Housing, cylinder and jaw guide of a pneumatic gripper for dry cells; 800 a year. Datum: cylinder axis at the base; X along the jaws, Y to the back (faces at ±25), Z up. Sizes in mm.
- Jaws: foot 24.42 x 11.92, neck 14.88, floor Z 32; 100 Nm each.
- Wedge: lugs 4.94 wide, 33.8 across, rising to Z 52.75; rod 11.97, lip seal 12 x 16 x 2.5.
- Piston: 41.6; crown Z 15.5 to 27.5 (stop); 8 bar.
- Base plate: 53.8 long, top Z 5.5, spigot 41.9; M4 at ±16.5, ±21; air at (23.5, -8), (±23.7, 17), and a riser that the plate shuts at (-20.5, -14.5); O-rings 3 x 1 at all four.
- Cover: M3 at ±10.5, ±12.5, Z 53.
- Base: M6 at ±33, ±19; dowels ±33; 10 mm sleeves at (33, -19), (-33, 19).
- Back: M6 clearance ±33, dowels ±23.5, Z 25; 10 mm sleeves.
- Air: G1/8 front, M5 back, ±24.5, Z 15; M5 purge front and back, X 0, Z 46; M5 plug front, X -19.5, Z 25.5.
- Switches: 4 mm at X ±10.5, front; M8 in 9.42 bushes at ±44.
- Label: 25 x 10, front.

Cylinder and jaw guide must stay square to each other, so both are cut in one block of 7075-T6, milled from bar. The bore is honed and the block hard anodised, which gives the steel jaws a hard track without liners.

The T-slot is 24.5 x 12 mm with a 15 mm neck, leaving the foot 0.08 mm of play before anodising. Upright 5 mm grooves in its walls guide the wedge's lugs. The rod hole is 12.3 mm, so the rod touches only its seal.

The bore is 42 mm. The 3 mm drillings that join front and back ports pass 2 mm outside it. The raised piston would cover the upper air inlet, so a pocket in wall and roof leads air past it.

The front M6 threads stop 11 mm up. Only a plain 5 mm hole then passes the widest part of the G1/8 threads, with 1.1 mm of wall between them.

The lower block is 81 mm long under a 100 mm top, which leaves overhangs where the M8 switches enter from below.

CAD program (build123d, mm):

```python
"""Body."""

from math import acos, cos, degrees, radians, sin, tan
from typing import NamedTuple
from build123d import *

class Drilled(NamedTuple):
    """A hole: its full diameter to depth, the angle of its point, and the chamfer at its mouth."""
    d: float
    depth: float
    point: float = 140
    mouth: float = 0.3


class Tapped(NamedTuple):
    """A thread in a core hole."""
    d: float
    pitch: float
    depth: float
    core: Drilled
    mouth: float = 0.2


def pair(x, y, z):
    return [(-x, y, z), (x, y, z)]


def four(x, y, z):
    return pair(x, -y, z) + pair(x, y, z)[::-1]


UP = (0, 0, 1)
DOWN = (0, 0, -1)
FRONT = (0, -1, 0)
BACK = (0, 1, 0)
ON_FLOOR = (Align.CENTER, Align.CENTER, Align.MIN)
LENGTH, WIDTH, HEIGHT = 100, 50, 53
LOWER_LENGTH, STEP_Z = 81, 24
RECESS_LENGTH, RECESS_Z = 54, 5.5
TOP_CHAMFER = 1.2
CORNER_CHAMFER = 1
EDGE = 0.5
FRONT_Y, BACK_Y = -WIDTH / 2, WIDTH / 2
FLOOR_Z, FOOT_WIDTH, FOOT_HEIGHT, NECK_WIDTH = 32, 24.5, 12, 15
BACK_RELIEF = 0.2  # keeps an adapter plate off the jaw guide
LABEL_X = -27
LABEL_Z = 43
LABEL_LENGTH = 25
LABEL_HEIGHT = 10
LABEL_MARGIN, LABEL_SINK = 0.2, 0.3
BORE, ROOF_Z, BORE_LEAD, BORE_LEAD_ANGLE = 42, 27.5, 0.7, 30  # the roof stops the piston
ROD = 12
ROD_HOLE = Drilled(ROD + 0.3, FLOOR_Z - ROOF_Z, 180)  # clear of the rod, which touches only its seal
GLAND_D, GLAND_Z, GLAND_WIDTH = 16, 28.2, 2.8
GLAND_MOUTH = Drilled(15, GLAND_Z - ROOF_Z, 180)  # a low rim that the rod seal is pushed past
GUIDE_WIDTH, GUIDE_SPAN, GUIDE_CORNER = 5, 34, 2
FIX_X, FIX_Y, FIX_SEAT_Z, SIDE_Z = 33, 19, 20, 25
FIX_THREAD = Tapped(6, 1, FIX_SEAT_Z + 2, Drilled(5, FIX_SEAT_Z + 4))
FRONT_FIX_THREAD = FIX_THREAD._replace(depth=11)
FIX_BORE = Drilled(9, HEIGHT - FIX_SEAT_Z, 180, 0.2)
SIDE_BORE = Drilled(11, 29, 180)
SIDE_HOLE = Drilled(6.6, WIDTH - SIDE_BORE.depth, 140, 0)
SLEEVE_SEAT = Drilled(10, 4, 180)  # for centring sleeves of 10, which go only into the face that is bolted on
DOWEL, DOWEL_X = Drilled(5, 7), 23.5  # for ISO 2338 dowels of 5
FIX_AT = four(FIX_X, FIX_Y, 0)
FRONT_FIX_AT, BACK_FIX_AT = FIX_AT[:2], FIX_AT[2:]
FIX_TOP_AT = four(FIX_X, FIX_Y, HEIGHT)
BASE_SEAT_AT = FIX_AT[1::2]
BASE_DOWEL_AT = pair(FIX_X, 0, 0)
SIDE_AT, BACK_SEAT_AT = pair(FIX_X, FRONT_Y, SIDE_Z), pair(FIX_X, BACK_Y, SIDE_Z)
BACK_DOWEL_AT = pair(DOWEL_X, BACK_Y, SIDE_Z)
PORT_X, PORT_Z, PURGE_Z = 24.5, 15, 46
PORT = Tapped(9.728, 0.907, 8, Drilled(8.8, 11.5))  # G1/8, ISO 228
SMALL_PORT = Tapped(5, 0.8, 7, Drilled(4.2, 8.5))  # M5
CROSS_PORT = SMALL_PORT._replace(mouth=0.5)
PURGE_PORT = CROSS_PORT._replace(core=Drilled(4.2, 10))  # opens into the wedge guide
GALLERY = Drilled(3, WIDTH / 2 + 1, 140, 0)  # joins front and back port, drilled from both
CROSS_X, CROSS_Z = -19.5, 25.5
CROSS_WAY = Drilled(2.5, 19, 140, 0)  # into the top of the cylinder
INLET_WIDTH, INLET_FROM, INLET_TO, INLET_Z, INLET_TOP = 10, 15.5, 17.5, 25, 29  # a pocket that leads that air past the raised piston
INLET_ANGLE = -degrees(acos(2 * CROSS_X / BORE))
CLOSE_RISER = Drilled(3, CROSS_Z + 1 - RECESS_Z, 140, 0)  # from the left port up to the cross drilling
OPEN_RISER = Drilled(3, PORT_Z + 1 - RECESS_Z, 140, 0)  # from the right port down to the base plate
CLOSE_RISER_AT, OPEN_RISER_AT = (-20.5, -14.5, RECESS_Z), (23.5, -8, RECESS_Z)
BASE_PORT_X, BASE_PORT_Y = 23.7, 17  # hoseless M3 ports
BASE_WAY = Drilled(2.5, PORT_Z - RECESS_Z, 140, 0)
WAY_GLAND = Drilled(5.2, 0.8, 180, 0)
PORT_AT, BACK_PORT_AT = pair(PORT_X, FRONT_Y, PORT_Z), pair(PORT_X, BACK_Y, PORT_Z)
PURGE_AT, BACK_PURGE_AT = (0, FRONT_Y, PURGE_Z), (0, BACK_Y - BACK_RELIEF, PURGE_Z)
CROSS_AT = (CROSS_X, FRONT_Y, CROSS_Z)
BASE_WAY_AT = pair(BASE_PORT_X, BASE_PORT_Y, RECESS_Z)
WAY_RING_AT = [CLOSE_RISER_AT, OPEN_RISER_AT, *BASE_WAY_AT]
GROOVE_X, GROOVE_WIDTH, GROOVE_TOP, GROOVE_DEPTH, GROOVE_SINK = 10.5, 3.2, 30.5, 3.5, 2.5
GROOVE_BORE = Drilled(4.2, GROOVE_TOP - GROOVE_WIDTH / 2 - RECESS_Z, 180, 0)  # behind the groove's lips
SWITCH_X, CLAMP_Z = 44, 27.7
SWITCH_LIP = 0.6  # stops the bush and the rim of the switch this far under the slot's floor
SWITCH_SEAT, SWITCH_WINDOW = Drilled(9.5, FLOOR_Z - SWITCH_LIP, 180, 0), Drilled(7, FLOOR_Z + 1, 140, 0)  # from the base
CLAMP_ACCESS = Drilled(4.5, 12)
CLAMP_THREAD = Tapped(4, 0.7, WIDTH / 2 - 3, Drilled(3.3, WIDTH / 2 - 2), 0)
GROOVE_AT = pair(GROOVE_X, FRONT_Y + GROOVE_SINK, RECESS_Z)
SWITCH_AT, CLAMP_AT = pair(SWITCH_X, 0, 0), pair(SWITCH_X, FRONT_Y, CLAMP_Z)
COVER_SCREW_X = 10.5
COVER_SCREW_Y = 12.5
COVER_THREAD = Tapped(3, 0.5, 5.5, Drilled(2.5, 6.5), 0.5)
COVER_SCREW_AT = four(COVER_SCREW_X, COVER_SCREW_Y, HEIGHT)
PLATE_SCREW_X = 16.5
PLATE_SCREW_Y = 21
PLATE_THREAD = Tapped(4, 0.7, 9, Drilled(3.3, 10.5))
PLATE_SCREW_AT = four(PLATE_SCREW_X, PLATE_SCREW_Y, RECESS_Z)


def turned(*points):
    """A solid about Z from its half section, as (radius, z)."""
    with BuildPart(mode=Mode.PRIVATE) as solid:
        with BuildSketch(Plane.XZ):
            Polygon(*points, align=None)
        revolve(axis=Axis.Z)
    return solid.part


def seated(place, facing, sink=0.0):
    """The place of a part whose Z axis looks out of a face, sunk into it."""
    return Plane(place, z_dir=facing).location * Pos(Z=-sink)


def hole(size, facing, *places):
    """Sinks a Drilled or Tapped hole into a face at each place."""
    core = size.core if isinstance(size, Tapped) else size
    r, c = size.d / 2, size.mouth
    mouth = [(0, 0), (r + c, 0), (r, -c)] if c else [(0, 0), (r, 0)]
    step = [(r, -size.depth), (core.d / 2, -size.depth)] if core is not size else []
    tip = core.depth + core.d / 2 * tan(radians(90 - core.point / 2))
    tool = turned(*mouth, *step, (core.d / 2, -core.depth), (0, -tip))
    with Locations(*[seated(place, facing) for place in places]):
        add(tool, mode=Mode.SUBTRACT)


def clipped(x0, y0, x1, y1, corner):
    """The corners of a rectangle that are cut off at 45 degrees, clockwise."""
    return [(x0, y0 + corner), (x0, y1 - corner), (x0 + corner, y1), (x1 - corner, y1),
            (x1, y1 - corner), (x1, y0 + corner), (x1 - corner, y0), (x0 + corner, y0)]


def symmetric(*half):
    """An outline from its right half."""
    return [*half, *[(-u, v) for u, v in reversed(half)]]


def radial(radius, angle):
    """A place in the plan, from the cylinder's axis."""
    return radius * cos(radians(angle)), radius * sin(radians(angle))


T_SLOT = symmetric((FOOT_WIDTH / 2, FLOOR_Z), (FOOT_WIDTH / 2, FLOOR_Z + FOOT_HEIGHT), (NECK_WIDTH / 2, FLOOR_Z + FOOT_HEIGHT), (NECK_WIDTH / 2, HEIGHT + 2))
UPPER_PLAN = clipped(-LENGTH / 2, FRONT_Y, LENGTH / 2, BACK_Y, CORNER_CHAMFER)
LOWER_PLAN = clipped(-LOWER_LENGTH / 2, FRONT_Y, LOWER_LENGTH / 2, BACK_Y, EDGE)

with BuildPart() as body:
    # Stepped block
    with BuildSketch(Plane.XY.offset(STEP_Z)):
        Polygon(*UPPER_PLAN[::-1], align=None)
    extrude(amount=HEIGHT - STEP_Z)
    chamfer(body.edges().group_by(Axis.Z)[-1], EDGE)
    with BuildSketch(Plane.YZ):
        with Locations((FRONT_Y, HEIGHT), (BACK_Y, HEIGHT)):
            RegularPolygon(TOP_CHAMFER, 4)
        with Locations((BACK_Y - BACK_RELIEF, FLOOR_Z)):
            Rectangle(BACK_RELIEF, HEIGHT, align=Align.MIN)
    extrude(amount=LENGTH, both=True, mode=Mode.SUBTRACT)
    with BuildSketch():
        Polygon(*LOWER_PLAN[::-1], align=None)
    extrude(amount=STEP_Z)
    Box(RECESS_LENGTH, WIDTH, RECESS_Z, align=ON_FLOOR, mode=Mode.SUBTRACT)

    # Jaw guide, with a lead-in at both ends
    with BuildSketch(Plane.YZ):
        Polygon(*T_SLOT, align=None)
    extrude(amount=LENGTH, both=True, mode=Mode.SUBTRACT)
    for depth in (EDGE, 0):
        with BuildSketch(Plane.YZ.offset(LENGTH / 2 - depth)):
            Polygon(*T_SLOT, align=None)
            if not depth:
                offset(amount=EDGE, kind=Kind.INTERSECTION)
    lead_in = loft(ruled=True, mode=Mode.PRIVATE)
    add([lead_in, lead_in.mirror(Plane.YZ)], mode=Mode.SUBTRACT)

    # Wedge guide
    with BuildSketch(Plane.XY.offset(FLOOR_Z)):
        RectangleRounded(GUIDE_WIDTH, GUIDE_SPAN, GUIDE_CORNER)
    extrude(amount=HEIGHT - FLOOR_Z, mode=Mode.SUBTRACT)

    # Cylinder, rod hole and seal groove
    flare = BORE_LEAD * tan(radians(BORE_LEAD_ANGLE))
    add(turned((0, RECESS_Z), (BORE / 2 + flare, RECESS_Z), (BORE / 2, RECESS_Z + BORE_LEAD), (BORE / 2, ROOF_Z), (0, ROOF_Z)), mode=Mode.SUBTRACT)
    hole(ROD_HOLE, UP, (0, 0, FLOOR_Z))
    hole(GLAND_MOUTH, DOWN, (0, 0, ROOF_Z))
    with Locations((0, 0, GLAND_Z)):
        Cylinder(GLAND_D / 2, GLAND_WIDTH, align=ON_FLOOR, mode=Mode.SUBTRACT)

    # Fixing holes
    hole(FRONT_FIX_THREAD, DOWN, *FRONT_FIX_AT)
    hole(FIX_THREAD, DOWN, *BACK_FIX_AT)
    hole(FIX_BORE, UP, *FIX_TOP_AT)
    hole(SIDE_BORE, FRONT, *SIDE_AT)
    hole(SIDE_HOLE, BACK, *BACK_SEAT_AT)
    hole(SLEEVE_SEAT, DOWN, *BASE_SEAT_AT)
    hole(SLEEVE_SEAT, BACK, *BACK_SEAT_AT)
    hole(DOWEL, DOWN, *BASE_DOWEL_AT)
    hole(DOWEL, BACK, *BACK_DOWEL_AT)
    hole(COVER_THREAD, UP, *COVER_SCREW_AT)
    hole(PLATE_THREAD, DOWN, *PLATE_SCREW_AT)

    # Ports and air ways
    hole(PORT, FRONT, *PORT_AT)
    hole(SMALL_PORT, BACK, *BACK_PORT_AT)
    hole(GALLERY, FRONT, *PORT_AT)
    hole(GALLERY, BACK, *BACK_PORT_AT)
    hole(PURGE_PORT, FRONT, PURGE_AT)
    hole(PURGE_PORT, BACK, BACK_PURGE_AT)
    hole(CROSS_PORT, FRONT, CROSS_AT)
    hole(CROSS_WAY, FRONT, CROSS_AT)
    with BuildSketch(Plane.XY.offset(INLET_Z)):
        with Locations(radial((INLET_FROM + INLET_TO) / 2, INLET_ANGLE)):
            SlotCenterToCenter(INLET_TO - INLET_FROM, INLET_WIDTH, rotation=INLET_ANGLE)
    extrude(amount=INLET_TOP - INLET_Z, mode=Mode.SUBTRACT)
    hole(CLOSE_RISER, DOWN, CLOSE_RISER_AT)
    hole(OPEN_RISER, DOWN, OPEN_RISER_AT)
    hole(BASE_WAY, DOWN, *BASE_WAY_AT)
    hole(WAY_GLAND, DOWN, *WAY_RING_AT)

    # Switch grooves and seats; the seats scallop the ends of the lower block
    hole(GROOVE_BORE, DOWN, *GROOVE_AT)
    with BuildSketch(Plane.XZ.offset(WIDTH / 2)):
        with Locations(*[(x, GROOVE_TOP / 2) for x, _, _ in GROOVE_AT]):
            SlotOverall(GROOVE_TOP, GROOVE_WIDTH, rotation=90)
    extrude(amount=-GROOVE_DEPTH, mode=Mode.SUBTRACT)
    hole(SWITCH_SEAT, DOWN, *SWITCH_AT)
    hole(SWITCH_WINDOW, DOWN, *SWITCH_AT)
    hole(CLAMP_ACCESS, FRONT, *CLAMP_AT)
    hole(CLAMP_THREAD, FRONT, *CLAMP_AT)

    # Recess for the type label
    with BuildSketch(Plane.XZ.offset(WIDTH / 2)):
        with Locations((LABEL_X, LABEL_Z)):
            SlotOverall(LABEL_LENGTH + 2 * LABEL_MARGIN, LABEL_HEIGHT + 2 * LABEL_MARGIN)
    extrude(amount=-LABEL_SINK, mode=Mode.SUBTRACT)

result = body.part
```
